Between the upper and lower fork bars of a forklift, this upright joins the bars and anchors the two cylinders that spread the forks. The bars are 40 mm thick and 197 mm apart; the datum is their front face and the middle of the gap. The cylinders lie across the truck, 44 mm above and below the middle and 22.8 mm behind the face. They come from opposite sides, each with an M24 x 3 nose 30 mm long, and their 16 mm rods run on through to the far side. Either one can pull on its nose with 11.7 kN. A cover is held by two M6 screws, 23 mm above and 77 below the middle. When the forks shift sideways, the post slides past two guide bars, which lie 8 mm behind the backs of the bars. The forks' flaps come within 54 mm of the centre line. 100 a year are needed.

I make the post from one block of S355, flame-cut and welded to both bars. It is 50 mm wide, so each M24 nose finds its full 30 mm of thread and the rod passes freely through the rest. It also leaves 29 mm to the flaps.

In depth it stands 6 mm proud of the bars at the back. Flush with them, only 5 mm of wall would remain behind the threads; now there are 11, and 2 mm are left to the guide bars. At the front it also stands out by 6 mm, with sloped ends that leave room for the weld and give the cover a flat seat. One cylinder's 11.7 kN bends the post, held at both ends, with 0.33 kN m, about 17 MPa. The cover's M6 holes are 14 mm deep and miss the cylinder threads by 6 mm in height.

The part in CadQuery (millimetres):

```python
"""Centre post, lying on its side: x runs to the rear, with the bars' front face at -393.8; y runs up from the middle of the gap; z runs across the truck, from one side of the post."""

import cadquery as cq

SIDES = (-1, 1)  # below and above the middle
PLAY = 0.2
FORK_FACE = -434
FORK_T = 40
CARRIAGE_Z = 847
BAR_SPAN = 407
BAR_H = 105
BAR_T = 40
BAR_X = FORK_FACE + FORK_T + PLAY
BAR_BACK, WINDOW = BAR_X + BAR_T, BAR_SPAN - 2 * BAR_H
POST_FACE = BAR_X - 6
POST_SCREW_Z = (770, 870)
SPREAD_X = -371
SPREAD_DZ = 44
POST_W = 50

post = (
    cq.Workplane("XY")
    .polyline([
        (BAR_X, -WINDOW / 2),
        (BAR_BACK + 6, -WINDOW / 2),
        (BAR_BACK + 6, WINDOW / 2),
        (BAR_X, WINDOW / 2),
        (POST_FACE, WINDOW / 2 - 10),
        (POST_FACE, 10 - WINDOW / 2),
    ])
    .close()
    .pushPoints([(SPREAD_X, s * SPREAD_DZ) for s in SIDES])
    .circle(24 / 2)
    .extrude(POST_W)
)

screw_holes = (
    cq.Workplane("YZ", origin=(POST_FACE, 0, 0))
    .pushPoints([(z - CARRIAGE_Z, POST_W / 2) for z in POST_SCREW_Z])
    .circle(6 / 2)
    .extrude(14)
)

result = post.cut(screw_holes)
```
